- Earthed, touchable skin for the crossbar and upper leg of a 24 kV T connector. It drains leakage current only, at no more than 5,000 ohm end to end.
- Datum: where the crossbar axis (x, bushing at -x) meets the leg axis (z, cable at -z).
- Bushing shoulder: 70 mm across, from x = -101.5 to -112.5.
- Insulation, injected inside it through its top: 71 mm across in the crossbar, 68.5 mm ahead of x = -50, and 68 mm in the leg.
- A live screen, with a ring 53 mm across and 39 mm long, is put in through the leg first.
- Tail below: 72 mm spigot, z = -115 to -121.
- Rear plug: 71.6 mm flange, x = 61.8 to 65.5.
- Rear cap: stops at x = 66; sealing lips of 75 mm at x = 52 and 58.
- Mould cores draw straight. 30,000 a year.

The skin has to conduct, stretch over the bushing and serve as part of the insulation's mould. Carbon-filled EPDM, injected in a tool that parts in the plane of the tee, does all three.

The wall is 2.5 mm over most of its length. The cuff is 3.5 mm thick, and its 68.5 mm bore grips the 70 mm shoulder over almost 10 mm. A chamfer at the mouth leads the shoulder in.

The leg stays open at its full 68 mm, so its core draws straight and the live screen can enter. A 76 mm bead at the leg's end, slightly tapered, leaves 1.8 mm of rubber round the top of the tail's spigot and 1.3 mm at the bead's lower end.

At the rear the outside is 76 mm, so the cap's 75 mm lips are stretched, and the end is tapered to lead them on. The button on top is 23 mm across and holds the injection gate: a 7 mm throat, rounded where it meets the bore to ease the field.

The model, in build123d:

```python
"""Outer screen."""

from functools import cache
from build123d import *

CONE_L = 90
SHOULDER_D, CONTACT_PROUD = 70, 1.5
GRIP = 1.5
CONTACT_X = -10
AXIS_Z = 212
TIP_X = CONTACT_X - CONTACT_PROUD
FOOT_X = TIP_X - CONE_L
CUFF_DEPTH = 10  # the bushing's shoulder is 11 long at least
MOUTH_X = FOOT_X - CUFF_DEPTH
CUFF_D, CUFF_L, WAIST_D, BAR_D = 75.5, 23, 73.5, 76
SWELL_X, SWELL_L = -50, 6
REAR_X = 66
LEG_D = 73
BLEND_R = 4
SEAM_W, SEAM_H = 0.5, 0.2
BEAD_D, BEAD_Z, BEAD_H = 76, -112, 9
BEAD_END = BEAD_Z - BEAD_H
TAIL_TOP_D, TAIL_END_D = 72, 52
LAP_Z = BEAD_END + 6  # the tail's spigot inside the bead
BUTTON_D, BUTTON_NECK_D, BUTTON_TOP, BUTTON_T = 23, 19, 45.5, 5
GATE_D, GATE_THROAT = 13, 7  # the insulation is injected through the button
EYE_X, EYE_Z, EYE_D = -45, -152, 5.3
TAB_T, TAB_R, TAB_RISE, TAB_DROP = 9, 6.5, 50, 12
WALL = 2.5
CUFF_BORE, BAR_BORE, LEG_BORE = SHOULDER_D - GRIP, BAR_D - 2 * WALL, LEG_D - 2 * WALL
CABLE_BORE = 42
FLARE_Z = -188
CAP_RIM_X = 48


def profile(*corners):
    """A closed outline through corners (u, v), or (u, v, radius) where it is rounded."""
    with BuildSketch() as outline:
        Polygon(*[c[:2] for c in corners], align=None)
        for u, v, radius in (c for c in corners if len(c) == 3):
            fillet(outline.vertices().sort_by_distance((u, v, 0))[0], radius)
    return outline.sketch


def revolved(axis, *corners):
    """The profile, drawn in the XZ plane, turned about an axis."""
    with BuildPart() as body:
        with BuildSketch(Plane.XZ):
            add(profile(*corners))
        revolve(axis=axis)
    return body.part


def junction(body):
    """The edges along which a branch meets a round body."""
    return [e for e in body.edges() if e.geom_type not in (GeomType.LINE, GeomType.CIRCLE)]


def earth_tab():
    with BuildPart() as tab:
        with BuildSketch(Plane.XZ):
            with BuildLine():
                nose = CenterArc((EYE_X, EYE_Z), TAB_R, 90 + TAB_RISE, 180 - TAB_RISE - TAB_DROP)
                upper = PolarLine(nose @ 0, 32, TAB_RISE)
                lower = PolarLine(nose @ 1, 22, -TAB_DROP)
                Line(upper @ 1, lower @ 1)
            make_face()
        extrude(amount=TAB_T / 2, both=True)
        fillet(tab.edges().filter_by(Plane.XZ), 0.8)
        with Locations(Plane.XZ), Locations((EYE_X, EYE_Z)):
            Hole(EYE_D / 2)
    return tab.part


@cache
def tee_skin():
    """The outside of the tee, down to the bead."""
    cuff_end, under = MOUTH_X + CUFF_L, BUTTON_TOP - BUTTON_T
    bar = [(MOUTH_X, CUFF_D / 2, 1), (cuff_end, CUFF_D / 2, 3), (cuff_end + 2.5, WAIST_D / 2, 3),
           (SWELL_X, WAIST_D / 2, 10), (SWELL_X + SWELL_L, BAR_D / 2, 10)]
    cap_lead = [(REAR_X - 3, BAR_D / 2, 3), (REAR_X, BAR_D / 2 - 1.2)]
    leg = [(0, 0), (LEG_D / 2, 0), (LEG_D / 2, BEAD_Z + 1, 1), (BEAD_D / 2, BEAD_Z - 0.5, 2), (BEAD_D / 2 - 0.7, BEAD_END, 0.6), (0, BEAD_END)]
    with BuildPart() as skin:
        add(revolved(Axis.X, (MOUTH_X, 0), *bar, *cap_lead, (REAR_X, 0)))
        add(revolved(Axis.Z, *leg))
        fillet(junction(skin), BLEND_R)
        add(revolved(Axis.Z, (0, 0), (BUTTON_NECK_D / 2, 0), (BUTTON_NECK_D / 2, under), (BUTTON_D / 2, under, 1.8),
                     (BUTTON_D / 2, BUTTON_TOP, 2.8), (0, BUTTON_TOP)))
        fillet([e for e in junction(skin) if e.center().Z > 0], 1)
        with BuildSketch(Plane.XZ):  # the mould's seam, down the leg and along the top of the crossbar
            add(profile(*leg).moved(Pos(SEAM_H, SEAM_H)))
            mirror(about=Plane.YZ)
            add(profile((MOUTH_X, 0), *bar, (CAP_RIM_X, BAR_D / 2), (CAP_RIM_X, 0)).moved(Pos(SEAM_H, SEAM_H)))
        extrude(amount=SEAM_W / 2, both=True)
    return skin.part


@cache
def tail_skin():
    """The outside of the tail, with its spigot and the earth tab."""
    with BuildPart() as skin:
        add(revolved(Axis.Z, (0, LAP_Z), (TAIL_TOP_D / 2, LAP_Z), (TAIL_TOP_D / 2, BEAD_END), (TAIL_END_D / 2, -AXIS_Z, 1), (0, -AXIS_Z)))
        add(earth_tab())
        fillet(junction(skin), 1.5)
    return skin.part


def bar_room():
    """The inside of the outer screen's crossbar, with a lead-in for the bushing's shoulder."""
    return revolved(Axis.X, (MOUTH_X, 0), (MOUTH_X, CUFF_BORE / 2 + 1), (MOUTH_X + 1.7, CUFF_BORE / 2), (SWELL_X, CUFF_BORE / 2),
                    (SWELL_X + SWELL_L, BAR_BORE / 2), (REAR_X, BAR_BORE / 2), (REAR_X, 0))


@cache
def tee_room():
    """The inside of the earthed screens. It flares away from the cable and is rounded at the gate, to ease the field."""
    with BuildPart() as room:
        add(bar_room())
        add(revolved(Axis.Z, (0, 0), (LEG_BORE / 2, 0), (LEG_BORE / 2, BEAD_END - 1, 40), (CABLE_BORE / 2 + 1.5, FLARE_Z), (0, FLARE_Z)))
        fillet(junction(room), BLEND_R + WALL)
        add(revolved(Axis.Z, (0, 0), (GATE_THROAT / 2, 0), (GATE_THROAT / 2, BAR_D / 2, 2), (GATE_D / 2, BUTTON_TOP), (0, BUTTON_TOP)))
        fillet([e for e in junction(room) if e.center().Z > 0], 1.5)
    return room.part


with BuildPart() as screen:
    add(tee_skin())
    add([tee_room(), tail_skin()], mode=Mode.SUBTRACT)

result = screen.part
```
